Under a dining table hangs an open box, 370 mm high, that ties the legs' pivots together. You're designing its long side. It fits between two upright teak posts whose facing sides are 349 mm apart. One post is 44 mm square, the other 22 mm, which is the most thickness you have.

Heights are from the box's lower edge. In the 22 mm post, the neighbouring panel's 6 mm pegs come in at right angles to yours at 65, 170 and 275 mm, and reach past the post's centre. Two cross-bars, 60 mm wide and 16 mm thick, butt against your inner face, level with the upper edge. Their centres are 33.5 mm from the end at the thick post and 55.5 mm from the other end.

Someone sitting on the table's edge can put 800 N on this one panel. The outside shows, beside teak furniture, in heated rooms. 4,000 a year.

The panel is 349 x 370 mm. Made of solid wood it would swell between its posts, so it is 18 mm teak-veneered plywood with the grain upright. The posts hide the end edges.

Three 6 mm dowels join each end, a third of the board's thickness. They sit at 80, 185 and 290 mm, 15 mm above the neighbour's pegs. At equal heights the holes would run into each other inside the thin post; this way 9 mm of wood stays between them. Each end passes on 400 N, or 133 N a dowel. Over 12 mm in the post, that is 1.9 MPa of bearing.

Holes in the ends are 18.5 mm deep, which leaves room for glue. Each cross-bar gets two dowels, 28 mm apart and 8 mm below the upper edge. Those holes go 12.5 mm into the inner face and leave 5.5 mm, so nothing shows outside. The panel is sawn and then bored in a jig.

The part in CadQuery (millimetres):

```python
"""Box side."""

import cadquery as cq

BOARD = 18
BOX_L = 415
BOX_H = 370
POST = 22
HINGE_POST = 44  # reaches into the box to take the gate hinges and their long screws
PANEL_SHIFT = (HINGE_POST - POST) / 2  # of a panel's middle, away from its hinge post
SIDE_W = BOX_L - POST - HINGE_POST
CLEAT_T = 16
CLEAT_X = 130
BOX_DOWEL = (6, 12, 18)
GLUE_ROOM = 0.5
SIDE_DOWEL_ZS = (80, 185, 290)
DOWEL_PAIR = (-14, 14)

dowel_d, face_depth, end_depth = BOX_DOWEL

end_holes = (
    cq.Workplane("YZ", origin=(-SIDE_W / 2, 0, 0))
    .pushPoints([(0, z) for z in SIDE_DOWEL_ZS])
    .circle(dowel_d / 2)
    .extrude(end_depth + GLUE_ROOM)
)

cleat_holes = (
    cq.Workplane("XZ", origin=(PANEL_SHIFT, BOARD / 2, BOX_H - CLEAT_T / 2))
    .pushPoints([(s * CLEAT_X + u, 0) for s in (-1, 1) for u in DOWEL_PAIR])
    .circle(dowel_d / 2)
    .extrude(face_depth + GLUE_ROOM)
)

panel = (
    cq.Workplane("XY")
    .box(SIDE_W, BOARD, BOX_H, centered=(True, True, False))
    .cut(end_holes)
    .cut(end_holes.mirror("YZ"))
    .cut(cleat_holes)
)

result = panel
```
